The lower leg of a walking trainer telescopes. A hand cam lever with an M6 stud stops the inner tube from rattling, and this piece is what the stud pulls on from inside that tube. A separate index pin carries the user's weight.

Datum: the stud's axis, at the inner face of the tube's rear wall.

- The tube's opening is 37 mm wide and 12 mm deep. The index pin's tip leaves 11 mm of that depth.
- The stud passes a 6.6 mm wide upright slot in the rear wall and reaches 9 mm past the inner face.
- The tube slides 90 mm along the piece when the lever is open.
- A plate closes the tube 53 mm below the stud's lowest place in the slot. The piece is dropped in from above, out of reach, and the stud must then find it at that end.
- It must not turn with the stud.
- 400 a year, indoors.

Nobody can hold this nut, so its outline has to place it. I make it a flat strip that stands on the closing plate. The M6 thread sits 52.5 mm above its lower edge, within 0.5 mm of the stud's lowest place in the slot.

The strip is 34 mm wide in a 37 mm opening. It slides freely, but the side walls stop it from turning. It can stand 1.5 mm off the middle, too far for the stud to enter, so the fitter first centres the thread with a scriber through the slot. That width also bridges the 6.6 mm slot with nearly 14 mm of bearing on each side. It carries on 11.5 mm above the thread, for 64 mm in all.

At 5 mm thick it gives the M6 thread five turns and stays well clear of the index pin's tip. Only the lever's pull acts on it, so S235 will do.

It is laser-cut with 4 mm corners, tapped, tumbled so that it slides without scoring, and zinc-plated.

The model, in CadQuery:

```python
"""Clamp strip."""

import cadquery as cq

SOLE_Z = 128
SHANK_RANGE, SHANK_PITCH = (-54, 36), 18  # the inner tube's travel from its drawn place, up 54 and down 36, and the step between its settings
SHANK_HOLES = [235 - SHANK_PITCH * k for k in range(3)]  # heights in the outer tube: the first for the stud and the index pin, and two that show the inner tube's holes
CLAMP_STRIP = (5, 34, 64)  # the cam lever's nut; standing on the closing plate, it has its thread at the slot's lower end

FOOT_SLOT = [SHANK_HOLES[0] + end for end in SHANK_RANGE]


def make_clamp_strip():
    """About its M6 thread."""
    (t, w, h), low = CLAMP_STRIP, SOLE_Z - FOOT_SLOT[0] + 0.5
    return (
        cq.Workplane("YZ", origin=(0, 0, low + h / 2))
        .rect(w, h)
        .extrude(t)
        .edges("|X")
        .fillet(4)
        .cut(cq.Workplane("YZ").circle(6 / 2).extrude(t))
    )


result = make_clamp_strip()
```
